Between a robot's shoulder and elbow runs one long link, with the wiring inside it. The shoulder collar's end face is the datum.

- Shoulder collar: bore 128 H7, 13 mm deep, wall 5.5 mm, with 24 countersunk holes for M4 × 12 screws, 6.3 mm inside its end
- Elbow collar, facing it at 455 mm: bore 96 H7, 12.5 mm deep, wall 5 mm, with 16 such holes
- Each collar has an open notch, 4.2 mm wide and 6.5 mm deep from its end, midway between two screw holes, for a 4 mm clocking pin; both notches lie on the same side
- Rubber lips of 142 and 109 mm close against the link, 1.2 mm from each collar
- The screws alone locate the link; end faces must not touch
- The forearm swings past on one side, its surface 78 mm from the link's axis
- Peak 430 N m, as bending or as twist
- Three 3.4 mm leads pass
- Light, since the shoulder lifts it; 600 a year

The two ends differ by 32 mm in bore, so a straight tube would need an adaptor at each end. A single hollow casting in A356 makes the taper itself, and its core is held through both open ends. Only the ends are machined.

Outside, the link runs from 142 to 109 mm over 452.6 mm, which keeps it at least 7 mm from the passing forearm. The wall is about 5 mm. Even if all 430 N m reached the narrow end, the stress would be 430,000 × 54.7 / 2,080,000 = 11 MPa.

The spigots are 127.98 and 95.98 mm across, with 8 mm walls. The M4 × 12 screws have 6.5 and 7 mm of thread there, and their tips stay inside the wall, clear of the leads. Shoulders stand 0.2 mm off the collars and spigot ends 0.6 mm off the bores' floors. Each spigot has a reamed 3.98 mm hole that grips its pin.

The model, in FreeCAD:

```python
"""Upper arm. Z runs from shoulder to elbow; z = 0 is the link's outer shoulder, 1.2 mm beyond the shoulder collar's end face."""

import math
import FreeCAD as App
import Part
from FreeCAD import Vector

UPPER_ARM = 615  # from the shoulder's axis to the elbow's
SEAM = 1.2  # gap between a collar and the piece that it carries
BAND = 1.5  # thickness of a seam band
SPIGOT_PLAY = 0.02  # off a link's spigot: a close fit, so that the sunk screws clamp the collar onto it
SPIGOT_RELIEF = 0.2  # no face of a link bottoms in its collar or on it
DOWEL_GRIP = 0.02  # off the hole of a dowel that is pressed into aluminium


class Screws:
    def __init__(self, d, count, circle):
        self.d, self.count, self.circle = d, count, circle


class Joint:
    """One size of joint."""

    def __init__(j, branch, reach, spigot, spigot_length, seam_screws, seam_pin):
        j.branch, j.reach = branch, reach
        j.spigot, j.spigot_length = spigot, spigot_length
        j.seam_screws, j.seam_pin = seam_screws, seam_pin
        j.collar = j.branch - 2 * BAND


LARGE = Joint(branch=142, reach=90, spigot=128, spigot_length=13, seam_screws=Screws(4, 24, 6.3), seam_pin=4)
MEDIUM = Joint(branch=109, reach=70, spigot=96, spigot_length=12.5, seam_screws=Screws(4, 16, 6.3), seam_pin=4)
ARM_LENGTH = UPPER_ARM - LARGE.reach - MEDIUM.reach - 2 * SEAM  # between its shoulders
ARM_ROWS = ((0, LARGE.branch), (45, 132), (105, 124), (200, 117), (300, 112), (390, 110), (ARM_LENGTH, MEDIUM.branch))  # station, diameter
ARM_WALL, SPIGOT_WALL = 5, 8


def revolved(points):
    """Solid of revolution about Z from (diameter, z) corners."""
    corners = [Vector(d / 2, 0, z) for d, z in points]
    face = Part.Face(Part.makePolygon(corners + corners[:1]))
    return face.revolve(Vector(0, 0, 0), Vector(0, 0, 1), 360)


def spaced(count, start=0):
    return [start + 360 * k / count for k in range(count)]


def radial_hole(j, d, z, angle):
    """Cutter through the spigot's wall; z is measured from the collar's end face."""
    out = Vector(math.cos(math.radians(angle)), math.sin(math.radians(angle)), 0)
    return Part.makeCylinder(d / 2, SPIGOT_WALL + 1.4, out * (j.spigot / 2 + 1) + Vector(0, 0, z), out * -1)


def spigot_holes(j, end):
    s = j.seam_screws
    tools = [radial_hole(j, s.d, -s.circle, a) for a in spaced(s.count, 180 / s.count)]
    tools.append(radial_hole(j, j.seam_pin - DOWEL_GRIP, -j.seam_pin, 0))
    return [tool.transformed(end.toMatrix()) for tool in tools]


ARM_ENDS = ((LARGE, App.Placement(Vector(0, 0, -SEAM), App.Rotation())),
            (MEDIUM, App.Placement(Vector(0, 0, ARM_LENGTH + SEAM), App.Rotation(Vector(1, 0, 0), 180))))


def spigot_corners(j, bore):
    """A link's end, from its shoulder round to its bore; z is measured from the end of the collar that it enters."""
    return [(j.collar - 0.6, SEAM), (j.collar - 0.6, SPIGOT_RELIEF), (j.spigot - SPIGOT_PLAY, SPIGOT_RELIEF),
            (j.spigot - SPIGOT_PLAY, 0.1 - j.spigot_length + 1), (j.spigot - SPIGOT_PLAY - 1, 0.6 - j.spigot_length),
            (bore, 0.6 - j.spigot_length)]


def arm_body(wall=0):
    """The upper arm's cone; with wall, its core, which runs out through both spigots."""
    rows = [(d - 2 * wall, z) for z, d in ARM_ROWS]
    if wall:
        rows = [*rows[1:-1], (rows[-1][0] + 1.2, ARM_LENGTH - 25)]
    sections = [Part.Wire(Part.makeCircle(diameter / 2, Vector(0, 0, z))) for diameter, z in rows]
    body = Part.makeLoft(sections, True, False, False, 8)
    if wall:
        root, tip = (j.spigot - 2 * SPIGOT_WALL for j in (LARGE, MEDIUM))
        lower = revolved([(0, -50), (root, -50), (root, -2), rows[0], (0, rows[0][1])])
        upper = revolved([(0, rows[-1][1]), rows[-1], (tip, ARM_LENGTH + 2), (tip, ARM_LENGTH + 50), (0, ARM_LENGTH + 50)])
        body = body.multiFuse([lower, upper]).removeSplitter()
    return body


def arm_holes():
    return [tool for j, end in ARM_ENDS for tool in spigot_holes(j, end)]


def make_upper_arm():
    spigots = [revolved([(0, SEAM), *spigot_corners(j, 0)]).transformed(end.toMatrix()) for j, end in ARM_ENDS]
    arm = arm_body().multiFuse(spigots).removeSplitter()
    arm = arm.cut(arm_body(ARM_WALL))
    return arm.cut(arm_holes()).removeSplitter()


result = make_upper_arm()
Part.show(result)
```
